At the end of a robot joint's motor shaft sits the carrier of a slipping brake. Take z = 0 at the face that the clutch is pressed against. Below it are stacked a lining 0.5 mm thick, a 1.5 mm star with a 28.2 mm bore, a second lining, a 1 mm plate, a 1.5 mm spring, another 1 mm plate and a 1.5 mm circlip for a 28 mm shaft; the plates must turn with the carrier, the star must be free to slip. The linings are 28 × 36 mm, the spring gives 57 N and the brake 0.64 Nm. The shaft is 24.03 mm and ends at z = -3. Above, the carrier centres an encoder ring of 33 × 40 mm and a 23 × 4 mm bearing that ends at z = 1.5. On that bearing's inner ring stands a second encoder ring, 30 mm across from z = 2 up, which turns at another speed and must not touch the carrier. The yearly number is 4,000.

With 0.64 Nm the hub is lightly loaded but has many concentric seats, so I turn it in free-cutting steel. A 24 mm bore presses onto the shaft over 7 mm with 0.03 mm of interference.

The clutch sits on a 27.9 mm sleeve, 10 mm long. Down to z = -2 the sleeve is fully round, so the star is centred and can slip. Below that, two flats 26.4 mm apart drive the plates. They leave 1.2 mm of wall over the shaft. The circlip's groove starts at z = -7.5, where the stack ends.

The flange is 40 mm across and 1.5 mm thick. It backs the first lining and carries the encoder ring on its other side, centred by a 32.94 mm collar with a gap for glue. The collar is bored to 31 mm down to the flange, which leaves the second ring 0.5 mm all round and below. The small bearing lies in a 23.01 mm bore that runs 0.3 mm deeper than the bearing, so it can float lengthwise.

The model, in CadQuery:

```python
"""Large brake hub."""

import cadquery as cq

EDGE = 0.3  # broken edges
BOND = 0.06  # gap for glue, on the diameter
GUIDE_W, GUIDE_FLOAT = 4, 0.3  # the cable tube's bearing in the brake hub
WAVE_GAP = 1.5
WASHER_T = 0.5
STAR_T = 1.5
PRESSURE_T = 1
HUB_SLEEVE, HUB_FLANGE, HUB_COLLAR, HUB_FLAT = 10, 1.5, 1.5, 0.8

shaft_d = 25
guide_d, slow_d = 23, 30
sleeve_d, groove_d, clip_t = 28, 26.6, 1.5

stub_d = shaft_d - 1
code_d = slow_d + 10
hub_af = sleeve_d - 2 * HUB_FLAT
star = -WASHER_T - STAR_T
wave = star - WASHER_T - PRESSURE_T - WAVE_GAP
clip_at, groove_w = wave - PRESSURE_T - clip_t, clip_t + 0.1  # DIN 471, under the hub's flange


def brake_hub_section():
    """z = 0 is the flange's friction face. The collar above it centres the motor's encoder ring, and the guide bearing floats in its bore."""
    top, floor = HUB_FLANGE + HUB_COLLAR, HUB_FLANGE - GUIDE_W - GUIDE_FLOAT
    bore, sleeve, flange = stub_d / 2, (sleeve_d - 0.1) / 2, code_d / 2
    collar, recess, seat = (slow_d + 3 - BOND) / 2, (slow_d + 1) / 2, (guide_d + 0.01) / 2
    return cq.Workplane("XZ").polyline([
        (bore, -HUB_SLEEVE + 0.2),
        (bore + 0.2, -HUB_SLEEVE),
        (sleeve - EDGE, -HUB_SLEEVE),
        (sleeve, -HUB_SLEEVE + EDGE),
        (sleeve, 0),
        (flange, 0),
        (flange, HUB_FLANGE - EDGE),
        (flange - EDGE, HUB_FLANGE),
        (collar, HUB_FLANGE),
        (collar, top - EDGE),
        (collar - EDGE, top),
        (recess, top),
        (recess, HUB_FLANGE),
        (seat + EDGE, HUB_FLANGE),
        (seat, HUB_FLANGE - EDGE),
        (seat, floor),
        (bore, floor),
    ]).close()


hub = brake_hub_section().revolve(360, (0, 0, 0), (0, 1, 0))

groove = (
    cq.Workplane("XY", origin=(0, 0, clip_at))
    .circle((sleeve_d + 1) / 2)
    .circle(groove_d / 2)
    .extrude(groove_w)
)

flats = (
    cq.Workplane("XY", origin=(0, 0, star))
    .rarray(1, hub_af + 2, 1, 2)
    .rect(sleeve_d, 2)
    .extrude(-HUB_SLEEVE)
)

result = hub.cut(groove).cut(flats)
```
